- Encloses the left hip's roll drive and the bracket that joins it to the pelvis.
- Datum: the drive's axis, x forward; y is outward, z up.
- Drive: 106 mm across, from x = −31 to 48. Allow 90 °C on its surface.
- Bracket: a ring of 54 mm radius at x = 32 to 41. It has two M3 threads on its rim at x = 36.5: one facing outward, 25° below horizontal, the other facing inward, 65° below horizontal. A web of the same thickness joins the ring to an 8 mm plate on the output face of the hip's pitch drive. The plate reaches from x = −40 to 41 and, along that face, from 56 mm below its centre to 27 mm above. In front a 2 mm lip on the same face runs on to a radius of 56 mm about that centre, from 44 mm below it to 27 mm above.
- Leg covers swing round this one at a radius of 57.5 mm. In front they close in at x = 47.3.
- Pelvis: the pitch drive's output face is centred at y = −40, z = 61 and looks outward, 25° below horizontal. Round it is an opening of about 116 mm, whose edge lies 2.3 mm further in. The hip turns ±150° against it.
- Rear: the drive's plugs must be reachable. A 96 mm cap snaps into a 90 mm hole in a 2.5 mm wall.
- 200 needed a year.

Between the drive at 53 mm radius and the leg covers at 57.5 there are only 4.5 mm. I divide them into 1.8 mm of air over the drive, a 1.7 mm wall and 1 mm of running gap. So thin a drum, joined to a slanted cone and beside a hot drive, suits printed PA12. It keeps its shape at 90 °C under this light load, and needs no draft that would eat the gaps.

The drum runs from x = −70 to 46 and stops short of the leg's front cover. From its upper inner side a cone leads to the pelvis opening. It ends at about the same 116 mm, with a running gap of 2.3 mm.

Only the rear wall is thicker, at 2.5 mm, because the cap's ring springs out behind it. Its 90 mm hole gives access to the plugs.

The bracket's plate and ring have their shape cut out with 0.5 mm to spare. Two pads, 2 mm thick, sit on the ring's rim. Their M3 screws are countersunk, so the heads stay out of the leg covers' way.

The model, in FreeCAD:

```python
"""Left hip cover. The axes point as in the brief, but the origin is the middle of the pitch drive's output face: the roll drive's axis lies at y = 40, z = -61."""

import math
import FreeCAD as App
import Part
from FreeCAD import Vector

HIP_Y = 135  # roll axis from the middle
HIP_CANT = 25  # the pitch axes dip outward
HIP_FACE = (0, 95, 61)  # middle of the pitch drive's output face
WALL = 2.5  # shells
X, Y, Z = Vector(1, 0, 0), Vector(0, 1, 0), Vector(0, 0, 1)
CANT = math.radians(HIP_CANT)
HIP_WAY = Vector(0, math.cos(CANT), -math.sin(CANT))
HIP_UP = Vector(0, math.sin(CANT), math.cos(CANT))  # runs up the canted face
ROLL_AT = Vector(0, HIP_Y - HIP_FACE[1], -HIP_FACE[2])


def section(x, y0, y1, z0, z1, above, below):
    """The outline across HIP_WAY. The powers say how full each half is: 2 an ellipse, 4 nearly square."""
    mid, edges = (z0 + z1) / 2, []
    for high, fullness in ((z1 - mid, above), (z0 - mid, below)):
        power, fine = 2 / fullness, []
        for k in range(121):
            across, up = polar(1, 1.5 * k)
            rise = high * up**power if 0 < k < 120 else 0
            y = (y0 + y1) / 2 + (y1 - y0) / 2 * math.copysign(abs(across) ** power, across)
            fine.append(HIP_WAY * x - X * y + HIP_UP * (mid + rise))
        run = [0]
        for a, b in zip(fine, fine[1:]):
            run.append(run[-1] + (b - a).Length)
        points, i = [fine[0]], 0
        for k in range(1, 12):
            s = run[-1] * k / 12
            while run[i + 1] <= s:
                i += 1
            points.append(fine[i] + (fine[i + 1] - fine[i]) * ((s - run[i]) / (run[i + 1] - run[i])))
        points.append(fine[-1])
        start = HIP_UP * math.copysign(run[-1] / 12, high)
        edges.append(spline(points, start, start * -1))
    return Part.Wire(edges)


def spline(points, start, end):
    """A smooth cubic through the points, one unit of parameter apart, with the given end derivatives."""
    last = len(points) - 1
    slopes = [start] + [Vector(0, 0, 0) for _ in range(last - 1)] + [end]
    for _ in range(40):  # settles to equal curvature on both sides of each point
        for k in range(1, last):
            slopes[k] = ((points[k + 1] - points[k - 1]) * 3 - slopes[k - 1] - slopes[k + 1]) * 0.25
    poles = [points[0], points[0] + start * (1 / 3)]
    for k in range(1, last):
        poles.append(points[k] * 2 - points[k + 1] + (slopes[k] * 2 + slopes[k + 1]) * (1 / 3))
    poles += [points[-1] - end * (1 / 3), points[-1]]
    curve = Part.BSplineCurve()
    curve.buildFromPolesMultsKnots(poles, [4] + [1] * (last - 1) + [4], [float(k) for k in range(last + 1)], False, 3)
    return curve.toShape()


def even(rows):
    """Rows at even steps, on curves that pass through the given ones and never overshoot them."""
    steps = [math.hypot(b[0] - a[0], max(abs(v - u) for u, v in zip(a[1:5], b[1:5]))) for a, b in zip(rows, rows[1:])]
    rates = [[(v - u) / h for u, v in zip(a, b)] for a, b, h in zip(rows, rows[1:], steps)]
    slopes = [rates[0], *([2 * p * q / (p + q) if p * q > 0 else 0 for p, q in zip(a, b)] for a, b in zip(rates, rates[1:])), rates[-1]]
    out, count = [], 9
    for i in range(count):
        s, k = i * sum(steps) / (count - 1), 0
        while k < len(steps) - 1 and s > steps[k]:
            s, k = s - steps[k], k + 1
        t, h = s / steps[k], steps[k]
        out.append([(1 + 2 * t) * (1 - t) ** 2 * a + t * (1 - t) ** 2 * h * p + t * t * (3 - 2 * t) * b + t * t * (t - 1) * h * q
                    for a, b, p, q in zip(rows[k], rows[k + 1], slopes[k], slopes[k + 1])])
    return out


def body(rows, wall=0.0):
    """A smooth solid through rows (along, across from, to, high from, to, fullness above, below). With wall: the room inside, which runs past both ends."""
    rows = even(rows)
    if wall:
        near = [(rows[max(k - 1, 0)], rows[min(k + 1, len(rows) - 1)]) for k in range(len(rows))]
        rows = [[r[0], *(r[i] + wall * min(math.hypot(1, (b[i] - a[i]) / (b[0] - a[0])), 4) * (1 if i % 2 else -1) for i in range(1, 5)), *r[5:]]
                for r, (a, b) in zip(rows, near)]
        rows[0][0] -= 0.5
        rows[-1][0] += 0.5
    return Part.makeLoft([section(*r) for r in rows], True, False, False, 8)


def outline(origin, across, up, *corners):
    """A face through corners (u, v), measured along across and up; a third number rounds that corner."""
    spots = [origin + across * c[0] + up * c[1] for c in corners]
    turns, edges = [], []
    for k, (p, c) in enumerate(zip(spots, corners)):
        r = sum(c[2:])
        if not r:
            turns.append([p])
            continue
        a, b = (spots[k - 1] - p).normalize(), (spots[(k + 1) % len(spots)] - p).normalize()
        half = a.getAngle(b) / 2
        turns.append([p + a * (r / math.tan(half)), p + (a + b).normalize() * (r / math.sin(half) - r), p + b * (r / math.tan(half))])
    for here, there in zip(turns, turns[1:] + turns[:1]):
        if len(here) > 1:
            edges.append(Part.Arc(*here).toShape())
        if (here[-1] - there[0]).Length > 1e-6:
            edges.append(Part.makeLine(here[-1], there[0]))
    return Part.Face(Part.Wire(edges))


def prism(start, end, *corners):
    """An outline drawn out along X. Its corners are (y, z)."""
    return outline(X * start, Y, Z, *corners).extrude(X * (end - start))


def rod(origin, way, d, start, end):
    return Part.makeCylinder(d / 2, end - start, origin + way * start, way)


def polar(r, angle):
    return r * math.cos(math.radians(angle)), r * math.sin(math.radians(angle))


HIP_R = 56.5
HIP_BACK = -70
HIP_SPLIT = 46
HIP_CONE = [(0, -58, 58, -58, 58, 2, 2), (13, -53, 55, -55, 47, 2.4, 2), (32, -50, 53, -52, 30, 3.6, 2), (50, -50, 51, -52, 22, 4.6, 2), (68, -50, 48, -52, 15, 5, 2)]


def hip_skin(wall=0.0):
    """The drum round the roll drive, and the cone that leads to it from the pelvis."""
    r, start, end, bevel = HIP_R - wall, HIP_BACK + wall, HIP_SPLIT + 0.2 * wall, 7 - 0.6 * wall
    profile = outline(ROLL_AT, HIP_WAY, X, (0, start), (r - bevel, start, bevel / 2), (r, start + bevel, bevel), (r, end), (0, end))
    barrel = profile.revolve(ROLL_AT, X, 360)
    return barrel.fuse(body(HIP_CONE, wall))


ROLL_FACE = 48
SHOULDER = 16
PLATE = 8
HIP_POSTS = [(ROLL_AT + X * 36.5 + way * 54, way) for way in (HIP_UP * -1, HIP_WAY)]
HIP_HEEL = -56


def hip_ring(grow=0.0):
    v, w, r, top = ROLL_AT.dot(HIP_UP), ROLL_AT.dot(HIP_WAY), 54 + grow, PLATE
    return outline(
        X * (ROLL_FACE - SHOULDER), HIP_UP, HIP_WAY,
        (HIP_HEEL - grow, -grow), (27, -grow), (27, top + grow), (v + r, top + grow, 10.5 - grow), (v + r, w + r, r - 0.1),
        (v - r, w + r, r - 0.1), (v - r, 24 - grow, 49 + grow), (HIP_HEEL - grow, 11.3 - grow, 4.5 - grow))


POST, POST_FLOOR = 10.5, 2
HIP_CAP = 96
CAP_RIM = 6


def screw_sink(origin, way):
    """A countersunk screw's hole, its head towards way."""
    profile = outline(origin, X, way, (0, -1), (1.7, -1), (1.7, POST_FLOOR - 1.7), (3.4, POST_FLOOR), (3.4, 4), (0, 4))
    return profile.revolve(origin, way, 360)


def make_left_hip_cover():
    """Of nylon, which bears the heat of the roll drive."""
    room = hip_skin(1.7).cut(rod(ROLL_AT, X, 2 * HIP_R, HIP_BACK, HIP_BACK + WALL))
    cover = hip_skin().cut(room)
    plate = outline(Vector(0, 0, 0), HIP_UP, HIP_WAY, (HIP_HEEL - 0.5, -1), (27.5, -1), (27.5, PLATE + 0.5), (HIP_HEEL - 0.5, PLATE + 0.5))
    cover = cover.cut(plate.extrude(X * 60))
    cover = cover.cut(Part.makeBox(700, 1400, 1400, Vector(HIP_SPLIT, -700, -700)))
    for tool in (
        prism(-1, HIP_SPLIT + 1, (-26, -58), (-18, -58), (-18, -53), (-10, -53), (-10, -45), (-26, -45)),  # no edge runs out thin
        rod(Vector(HIP_SPLIT + 7, 48, 0), Z, 20, -12, 4),
        prism(HIP_SPLIT - 3, HIP_SPLIT + 1, (19, 22), (14, 10), (33, 1)),
        hip_ring(0.5).extrude(X * 40),
    ):
        cover = cover.cut(tool)
    for origin, way in HIP_POSTS:
        cover = cover.fuse(rod(origin, way, POST, 0, POST_FLOOR))
    for origin, way in HIP_POSTS:
        cover = cover.cut(screw_sink(origin, way))
    cover = cover.cut(rod(ROLL_AT, X, 2 * HIP_R + 2, -56, -54.5).cut(rod(ROLL_AT, X, 2 * HIP_R - 1.6, -60, -50)))
    cover = cover.cut(rod(ROLL_AT, X, HIP_CAP - CAP_RIM, HIP_BACK - 1, HIP_BACK + WALL + 0.5))
    return cover.removeSplitter()


result = make_left_hip_cover()
Part.show(result)
```
